Two of these join the lower and upper plates of a robot's sliding saddle, one at each side, so 20 are needed a year. Both plates are 6.35 mm thick with flat ends 22 mm wide. From the lower plate's underside, the upper plate's underside is 61 mm up, and each end has two M3 threads at mid-thickness, 6 mm either side of the centre. A cable bundle with a plug 10.8 mm across enters halfway up, through a rubber grommet made for a 12.7 mm hole. The wrist above tips the saddle forward with 1.5 N·m, and 4.4 N·m in a jam, shared by the pair. Stored goods pass close by: wall and fixings together may stand out no more than 7 mm from the plate ends.

The wall ties two plate ends together and resists tipping in its own plane, which a thin flat does well. I laser-cut it from 3.04 mm 6061-T6 and anodise it; no bend or machining is needed.

It is 22 mm wide like the plate ends, and 70.4 mm high, 1.5 mm past each plate. Two 3.4 mm holes at each end, 12 mm apart, let the screws resist rotation as a pair. With 3 mm screw heads it stands out 6 mm of the 7 mm allowed.

The 12.7 mm cable hole lies halfway up and leaves a section modulus of about 198 mm³. The weakest section runs through the two screw holes at either end, with about 176 mm³: in a jam each wall takes 2.2 N·m, or 12.5 MPa there.

Hole and screws are symmetrical, so one part fits both sides, and a cable can enter from either.

The model, in FreeCAD:

```python
"""Saddle wall, drawn lying flat: its height runs along y, from the lower plate's underside at y = 0."""

import FreeCAD as App
import Part
from FreeCAD import Vector

PLATE = 3.04
THICK = 6.35
CLEAR = {2.5: 2.9, 3: 3.4, 4: 4.5, 5: 5.5, 10: 11}  # ISO 273 medium
CABLE_HOLE_D = 12.7
WALL_HALF = 11
SADDLE_H = 61
WALL_SCREWS = (-6, 6)
SADDLE_CABLE_Z = (SADDLE_H + THICK) / 2


def oblong(x, y, w, h, radius, depth):
    block = Part.makeBox(w, h, depth, Vector(x - w / 2, y - h / 2, 0))
    corners = [e for e in block.Edges if e.BoundBox.ZLength > depth / 2]
    return block.makeFillet(radius, corners)


def holes(z, points, d, depth):
    """Round holes, from the plane into the work."""
    return [Part.makeCylinder(d / 2, depth, Vector(x, y, z), Vector(0, 0, -1)) for x, y in points]


wall = oblong(0, (SADDLE_H + THICK) / 2, 2 * WALL_HALF, SADDLE_H + THICK + PLATE, 2, PLATE)
wall = wall.cut(holes(PLATE, [(y, z + THICK / 2) for y in WALL_SCREWS for z in (0, SADDLE_H)], CLEAR[3], PLATE))
wall = wall.cut(holes(PLATE, [(0, SADDLE_CABLE_Z)], CABLE_HOLE_D, PLATE))

result = wall
Part.show(result)
```
